- Closes the rear of a small carrier's welded, sealed aluminium hull and holds its rear controls. 100 a year.
- Datum: centreline (y), underside of the hull floor (z), outer rear face.
- Side walls: inner faces at y ±359. Deck plate: underside at z 465. The floor section ahead ends 43 mm from the rear face.
- Two M12 tow eyes at y ±310, z 177, screwed into 15 mm pads behind this part. Each pulls 2,400 N rearward.
- Battery isolator at y −150, z 405: 52 mm body, two M5 screws 72 mm apart on a level line.
- Three 22 mm panel controls at y 120, 185 and 250, z 395.
- Camera, 35 g, with M20 × 1.5 barrel at y 0, z 430.
- Rain, mud and hose water outside; panel seals need flat faces.

The part must close two sides of a corner, seal round its fittings and let the tow pull pass to the pads.

I laser-cut it from 5 mm 5052-H32, which bends and welds well, and bend it once. The upright is 465 mm high and a 43 mm foot meets the floor. The bend, 8 mm inside, replaces a weld along the hull's lowest rear edge and leaves 30 mm of flat foot before the floor seam. At 718 mm wide it fits between the walls.

The tow holes are 13.5 mm, so the M12 shanks pass freely and their threads hold in the pads. The isolator gets a 53 mm hole and the controls the standard 22.3 mm.

The M5 and M20 × 1.5 threads are cut directly in the plate after bending. Five millimetres gives six turns of M5 and just over three of the camera's thread, enough for a 35 g camera. All holes lie well above the bend, so their seats stay flat.

CAD program (build123d, mm):

```python
"""Tail plate."""

import math
from build123d import *

AXLE_PITCH = 625
SIDES = (-1, 1)  # right, left
PLATE, BEND_R = 5, 8
HULL_Y, WALL = 365, 6  # the side plates carry the hubs
INNER_Y = HULL_Y - WALL
FLOOR_Z = 235
TUNNEL_HALF = 160
TAIL_X = -828
TOP_Z = 700
TOW_Y, TOW_Z = 310, 412
CAMERA_D = 20
TAIL_CAMERA_AT = (0, 665)  # looks astern
ISOLATOR_AT, ISOLATOR_D, ISOLATOR_SCREWS = (-150, 640), 52, 72
RESET_AT, RELEASE_KEY_AT, RELEASE_INLET_AT = ((y, 630) for y in (120, 185, 250))
CLEAR = {3: 3.4, 4: 4.5, 5: 5.5, 6: 6.6, 8: 9, 10: 11, 12: 13.5}  # ISO 273 clearance holes


def sketch(corners, plane=Plane.XY):
    """A polygon. A corner's third number is its radius or, if negative, its chamfer."""
    area = sum(a[0] * b[1] - a[1] * b[0] for a, b in zip(corners, [*corners[1:], corners[0]]))
    with BuildSketch(plane) as face:
        Polygon(*[c[:2] for c in (corners if area > 0 else corners[::-1])], align=None)
        for size in sorted({c[2] for c in corners if len(c) > 2 and c[2]}):
            picked = [face.vertices().sort_by_distance((*c[:2], 0))[0] for c in corners if c[2:] == (size,)]
            fillet(picked, size) if size > 0 else chamfer(picked, -size)
    return face.sketch


def moved(corners, dx, dy):
    return [(c[0] + dx, c[1] + dy, *c[2:]) for c in corners]


def folded(path, thickness, radius):
    """The section of a bent plate whose underside follows path; the metal lies to the left."""
    ways = [math.atan2(b[1] - a[1], b[0] - a[0]) for a, b in zip(path, path[1:])]
    under, over = [], []
    for k, (x, z) in enumerate(path):
        before, after = ways[max(k - 1, 0)], ways[min(k, len(ways) - 1)]
        turn = (after - before + math.pi) % math.tau - math.pi
        out, radii = thickness / math.cos(turn / 2), (radius + thickness, radius) if turn > 0 else (radius, radius + thickness)
        under.append((x, z, radii[0] if turn else 0))
        over.append((x - out * math.sin(before + turn / 2), z + out * math.cos(before + turn / 2), radii[1] if turn else 0))
    return sketch(under + over[::-1], Plane.XZ)


TAIL_PATH = moved([(TAIL_X, TOP_Z), (TAIL_X, FLOOR_Z), (-AXLE_PITCH - TUNNEL_HALF, FLOOR_Z)], -TAIL_X, -FLOOR_Z)

with BuildPart() as tail:
    extrude(folded(TAIL_PATH, PLATE, BEND_R), INNER_Y, both=True)
    with BuildSketch(Plane.YZ):
        with Locations(*[(s * TOW_Y, TOW_Z - FLOOR_Z) for s in SIDES]):
            Circle(CLEAR[12] / 2)
        with Locations((ISOLATOR_AT[0], ISOLATOR_AT[1] - FLOOR_Z)):
            Circle(ISOLATOR_D / 2 + 0.5)
            with GridLocations(ISOLATOR_SCREWS, 0, 2, 1):
                Circle(5 / 2)
        with Locations(*moved([RESET_AT, RELEASE_KEY_AT, RELEASE_INLET_AT], 0, -FLOOR_Z)):
            Circle(22.3 / 2)  # IEC 60947-5-1 panel hole
        with Locations(*moved([TAIL_CAMERA_AT], 0, -FLOOR_Z)):
            Circle(CAMERA_D / 2)
    extrude(amount=PLATE, mode=Mode.SUBTRACT)

result = tail.part
```
